Fitters should be able to read from above what a hydraulic valve is, on a plate that lies on the flat top of its pilot body, 69 x 44.2 mm, and gives good room for lettering between the screws there. From the centre of that top, four M5 socket screws with 8.5 mm heads sit flush in 10 mm recesses at (21.5, ±15.5) and (-19, ±16.25), and must go in and out with the plate in place; two 2 mm holes for pins with 3.5 mm round heads are at (28, 8.5) and (-28, -8.5). There is no load, but oil at up to 70 °C may wet the plate, and 3,000 are needed a year.

Aluminium 5052-H32, 0.5 mm thick, is enough for a plate without load, and it does not rust where its black paint is scratched. It is cut flat by laser, so this outline needs no die.

The outline is a cross: a strip of 60 x 21 mm runs between the two rows of screws, and a field of 30 x 44 mm runs across between the pairs. Together they give about 1,960 mm², against 1,260 mm² for the strip alone. The cross field sits 1.25 mm off centre because the screws do.

The four inner corners have a 5 mm radius, like the screw recesses, and follow their edges. The plate stays at least 0.75 mm from every screw head, so the screws can be removed without touching it.

The pin holes are 2.3 mm. That gives 0.3 mm of play for the 2 mm pins, and the 3.5 mm heads still cover them.

The part in CadQuery (millimetres):

```python
"""Nameplate."""

import cadquery as cq

PILOT_BOLTS = [(21.5 - u, v - 15.5) for u, v in ((0, 0), (40.5, -0.75), (40.5, 31.75), (0, 31))]
PILOT_SEAT = 10
PLATE_T, NAMEPLATE, NAMEPLATE_TAB, NAMEPLATE_PINS = 0.5, (60, 21), (30, 44), [(28, 8.5), (-28, -8.5)]

tab = (
    cq.Workplane("XY")
    .center((PILOT_BOLTS[0][0] + PILOT_BOLTS[1][0]) / 2, 0)
    .rect(*NAMEPLATE_TAB)
    .extrude(PLATE_T)
)

plate = (
    cq.Workplane("XY")
    .rect(*NAMEPLATE)
    .extrude(PLATE_T)
    .union(tab)
    .edges("|Z")
    .edges(
        cq.selectors.BoxSelector(
            (1 - NAMEPLATE[0] / 2, 1 - NAMEPLATE_TAB[1] / 2, -1),
            (NAMEPLATE[0] / 2 - 1, NAMEPLATE_TAB[1] / 2 - 1, PLATE_T + 1),
        )
    )
    .fillet(PILOT_SEAT / 2)
    .faces(">Z")
    .workplane(origin=(0, 0, PLATE_T))
    .pushPoints(NAMEPLATE_PINS)
    .hole(2 * 1.15)
)

result = plate
```
